Two identical halves, joined end to end, form a closed band that carries magnetic flux round a small vacuum pump. We need 800 halves a year.

Measure from the band's centre and its bottom edge. Two magnets, 152.4 mm long and 71 mm high, sit flat inside the long sides with their backs 104.3 mm apart. The pump body between them is 200 mm long. It hangs on the top rim by four M4 x 10 bolts at x = ±107.8, y = ±19 mm, through lugs 2.3 mm thick. Covers with 72 mm (+0.5/0) between their leaves slide over the long sides, each held on the rim by two M3 x 8 screws at x = ±30, y = ±55.3 mm.

Each way round the band carries about 0.9 mWb, stray flux included. The joined band may weigh 2.5 kg and is baked at 200 °C in air.

Flux sets the section. S235 plate of 6.35 mm, 72 mm high, gives 457 mm², so 0.9 mWb means 2.0 T. That is near saturation and accepted, because 8 mm plate would take the pair to about 2.9 kg.

The half is laser cut and bent into a U with legs 111 mm long. The inside radius is 8 mm, about 1.3 thicknesses. The legs end behind the magnets' middles, where the flux divides and none crosses the seam. A 4 mm bevel on each end makes the weld's vee and leaves a 2.35 mm land at the root.

The 72 mm height fits between the covers' leaves. The rim holes lie on the middle of the wall, so an M4 thread keeps about 1.2 mm of steel on each side. Threads are 9 mm deep in 12 mm holes, enough for the 7.7 mm of bolt below the lug. The outside is painted black against rust, with the threads masked.

CAD program (build123d, mm):

```python
"""Yoke half."""

from build123d import *

YOKE_L, YOKE_W, YOKE_H, YOKE_T, YOKE_R = 222, 117, 72, 6.35, 8
YOKE_CHAMFER = 0.6
WELD_VEE = 4
COVER_SCREW_X = 30
RIM_X, RIM_Y = (YOKE_L - YOKE_T) / 2, (YOKE_W - YOKE_T) / 2
RIM_THREAD, RIM_DRILL = 9, 12  # depths
LUG_BOLT_Y = 19
TAP_DRILL = {2.5: 2.05, 3: 2.5, 4: 3.3}
RIM_HOLES = [(RIM_X, s * LUG_BOLT_Y, 4) for s in (1, -1)] + [(COVER_SCREW_X, s * RIM_Y, 3) for s in (1, -1)]
UP = (Align.CENTER, Align.CENTER, Align.MIN)


def channel(width, depth, t, r):
    """Section of a bent U: the outside of its web on x = 0, its legs toward -x."""
    with BuildSketch() as section:
        with Locations((-depth, 0)):
            RectangleRounded(2 * depth, width, r + t)
            RectangleRounded(2 * (depth - t), width - 2 * t, r, mode=Mode.SUBTRACT)
        Rectangle(depth, width, align=(Align.MAX, Align.CENTER), mode=Mode.INTERSECT)
    return section.sketch


# The halves are butt welded behind the magnets' middles, where no flux crosses. A mandrel holds
# the seats flat and at their distance, and the weld's root is dressed flush.
with BuildPart() as p:
    with BuildSketch(), Locations((YOKE_L / 2, 0)):
        add(channel(YOKE_W, YOKE_L / 2, YOKE_T, YOKE_R))
    extrude(amount=YOKE_H)
    chamfer(p.edges().group_by(Axis.Z)[-1].sort_by(Axis.X)[2:], YOKE_CHAMFER)
    with GridLocations(0, YOKE_W, 1, 2):
        Box(WELD_VEE * 2 ** 0.5, WELD_VEE * 2 ** 0.5, YOKE_H, rotation=(0, 0, 45), align=UP, mode=Mode.SUBTRACT)
    for x, y, thread in RIM_HOLES:
        with Locations((x, y, YOKE_H)):
            CounterBoreHole(TAP_DRILL[thread] / 2, thread / 2, RIM_THREAD, RIM_DRILL)

result = p.part
```
